One beam shape is wanted for two places in a toy rover, 200,000 a year in all. As the forearm, it joins elbow and wrist through holes 50.8 mm apart, in which sprung pegs turn and press on the faces round the holes. As the cross beam, it is held by two pins 12.7 mm to each side of the rover's middle, and the wings rest on its edge 25.4 mm to each side. There it also stops the arm: a child who forces the arm back presses about 50 N on one long edge, near the middle. Its lower edge stops the two rocking wheel legs as well: their spurs strike it from below, about 26 mm to each side. Holes follow the toy's system: 12.7 mm pitch, 4.2 mm bore, recesses 5.0 mm wide and 1.0 mm deep, in layers of 6.35 mm.

Five holes in a row satisfy both places: the end holes serve the forearm, the second and fourth the cross beam. At 62.8 mm long the beam also reaches under both wings.

It is injection moulded in ABS, 12 mm wide and 6.25 mm thick, so that neighbours on the grid clear it. It parts at mid-thickness and is pocketed from both faces to a 1.1 mm web, with a 1.1 mm rim and 6.8 mm bosses on which the pegs' faces bear.

As a stop it spans 25.4 mm between its pins: 50 × 25.4 / 4 = 318 N mm. Rims and spine give about 21 mm³, hence some 15 MPa, well within ABS. The push lands on an edge and also twists the beam, so 1 mm diagonal ribs cross at every hole.

A leg's spur that strikes as hard, some 13 mm outside a pin, gives 50 × 13 = 650 N mm. Against a push from below the rims alone give about 68 mm³, hence some 10 MPa.

CAD program (CadQuery, mm):

```python
"""Short beam. The forearm, and the cross beam under the wings.
The origin is the first hole's centre, at mid-thickness, with x along the beam. In the cross beam the third hole, at x = 25.4, lies at the rover's middle."""

import math
import cadquery as cq

PITCH = 12.7
LAYER = PITCH / 2
PLAY = 0.05  # each face stands this far inside its layer
THICK = LAYER - 2 * PLAY
WIDTH = 12.0
CORNER_R = 5.3
NOTCH_W, NOTCH_DEPTH = 2.4, 0.7
RIB, WEB = 1.0, 1.1
BEAM_RIM = 1.1
BOSS_D = 6.8
DRAFT, CORE_DRAFT = 1.0, 0.6
POCKET_CORNER_R, POCKET_FLOOR_R = 0.4, 0.3
HOLE_D = 4.2
RECESS_D, RECESS_DEPTH = 5.0, 1.0  # takes a peg's collar or bead
LEAD_IN = (RECESS_D - HOLE_D) / 2
FOREARM_HOLES = 5

LENGTH = PITCH * (FOREARM_HOLES - 1)
holes = [(PITCH * k, 0) for k in range(FOREARM_HOLES)]
gaps = [PITCH * (k + 0.5) for k in range(FOREARM_HOLES - 1)]


def pocket_core(face, mouth, floor):
    """What the mould's core takes out from z = mouth to z = floor, with draft and round inside corners."""
    narrowing = abs(mouth - floor) * math.tan(math.radians(CORE_DRAFT))
    inner = face.outerWire().offset2D(-POCKET_CORNER_R, "intersection")[0]
    top = inner.offset2D(POCKET_CORNER_R)[0].moved(cq.Location((0, 0, mouth)))
    bottom = inner.offset2D(POCKET_CORNER_R - narrowing)[0].moved(cq.Location((0, 0, floor)))
    core = cq.Solid.makeLoft([top, bottom], True)
    return cq.Workplane(obj=core).edges("<Z").fillet(POCKET_FLOOR_R).val()


def system_hole():
    """The system's hole about its middle: a bore with a recess and a 45 degree lead-in at each end."""
    floor = THICK / 2 - RECESS_DEPTH
    half = [(HOLE_D / 2, floor - LEAD_IN), (RECESS_D / 2, floor), (RECESS_D / 2, LAYER / 2), (0, LAYER / 2)]
    return (
        cq.Workplane("XZ")
        .polyline([(r, -z) for r, z in reversed(half)] + half)
        .close()
        .revolve(360, (0, 0), (0, 1))
        .val()
    )


def beam_outline(inset=0.0):
    """A straight run of holes, with round corners."""
    width = WIDTH - 2 * inset
    return (
        cq.Sketch()
        .push([(LENGTH / 2, 0)])
        .rect(LENGTH + width, width)
        .reset()
        .vertices()
        .fillet(CORNER_R - inset)
        .reset()
    )


def beam_pockets():
    """What is cored out of each face: all inside the rim but the bosses, the spine and the diagonal ribs."""
    edge = WIDTH / 2 - BEAM_RIM
    vee = [(-NOTCH_W / 2, 0), (0, -NOTCH_DEPTH), (NOTCH_W / 2, 0), (0, NOTCH_DEPTH), (-NOTCH_W / 2, 0)]
    return (
        beam_outline(BEAM_RIM)
        .push([(x, y) for x in gaps for y in (edge, -edge)])
        .polygon(vee, mode="s")
        .reset()
        .push([(LENGTH / 2, 0)])
        .rect(LENGTH, RIB, mode="s")
        .reset()
        .push([cq.Location((x, y, 0), (0, 0, 1), 45) for x, y in holes])
        .circle(BOSS_D / 2, mode="s")
        .rect(2 * WIDTH, RIB, mode="s")
        .rect(RIB, 2 * WIDTH, mode="s")
        .reset()
        .clean()
    )


# upper half of the beam, narrowing upwards by the mould's draft
beam = cq.Workplane("XY").placeSketch(beam_outline()).extrude(THICK / 2, taper=DRAFT)

# a V in both edges between each two holes, its walls leaning with the draft
lean = math.tan(math.radians(DRAFT)) * math.hypot(NOTCH_W / 2, NOTCH_DEPTH) / (NOTCH_W / 2)
vee = cq.Wire.makePolygon(
    [
        cq.Vector(-NOTCH_W, WIDTH / 2 + NOTCH_DEPTH, 0),
        cq.Vector(0, WIDTH / 2 - NOTCH_DEPTH, 0),
        cq.Vector(NOTCH_W, WIDTH / 2 + NOTCH_DEPTH, 0),
    ],
    close=True,
)
notch = cq.Solid.extrudeLinear(vee, [], cq.Vector(0, -lean * LAYER / 2, LAYER / 2))
notches = [notch.moved(cq.Location((x, 0, 0))) for x in gaps]
notches += [n.mirror("XZ") for n in notches]
beam = beam.cut(cq.Workplane().newObject(notches))

beam = beam.mirror("XY", union=True)

bores = [system_hole().moved(cq.Location((x, y, 0))) for x, y in holes]
beam = beam.cut(cq.Workplane().newObject(bores))

cores = [pocket_core(face, THICK / 2, WEB / 2) for face in beam_pockets().faces().vals()]
cores += [core.mirror("XY") for core in cores]
result = beam.cut(cq.Workplane().newObject(cores))
```
